A take-out robot stands on an injection press by this one piece, which joins its welded base to the platen's adapter. 300 a year.

Datum: centre of the mounting face, with y along the robot's beam.

- Adapter: six M16 threads at x = ±36 and y = −120, 0 and 120 mm.
- Two upright side plates, 5 mm thick, inner faces at x = ±67, standing from y = −180 to 180. They carry the whole robot.
- A 4 mm cross wall stands on the piece at y = 165 to 169.
- Worst load: an emergency stop pushes 13 kN along y, 488 mm above the face, on top of 2.1 kN m from weight overhung along y and 0.8 kN m from weight overhung along x.
- The robot's rail seats are machined from the mounting face, so it must be flat once the base is complete.
- Workshop air with oil mist.

The stop and the overhang together tip the base with 13·0.488 + 2.1 = 8.4 kN m. About the foot's end, the two farthest bolts take 8.4·10⁶·300/(2·(300² + 180² + 60²)) = 10 kN each. The overhang along x adds 0.8·10⁶·108/(3·(108² + 36²)) = 2.2 kN to one of them.

That one pulls 31 mm inside a side plate. On a strip about 80 mm wide, 18 mm of plate sees 6·12,200·31/(80·18²) = 88 N/mm², well inside S235. The same steel welds readily to the sides.

The blank is a plain rectangle, 134 × 360 mm, which fills the space between the side plates so that its long edges meet them for welding. It is laser-cut together with its six 17.5 mm holes, the normal clearance for M16, so nothing needs drilling.

Welding will pull the plate out of flat. The mounting face is therefore milled only when the base is complete, and the rail seats are then taken from it.

The part in CadQuery (millimetres):

```python
"""Base foot."""

import cadquery as cq

BASE_X = 72
BASE_T = 5
FOOT_Y = 180
FOOT_T = 18
PLATEN_BOLTS = (72, 120, 17.5)  # six M16 into the platen's adapter: pitch across, pitch along, hole

foot = (
    cq.Workplane("XY")
    .box(2 * (BASE_X - BASE_T), 2 * FOOT_Y, FOOT_T, centered=(True, True, False))
    .faces(">Z")
    .workplane(origin=(0, 0, FOOT_T))
    .rarray(PLATEN_BOLTS[0], PLATEN_BOLTS[1], 2, 3)
    .hole(PLATEN_BOLTS[2])
)

result = foot
```
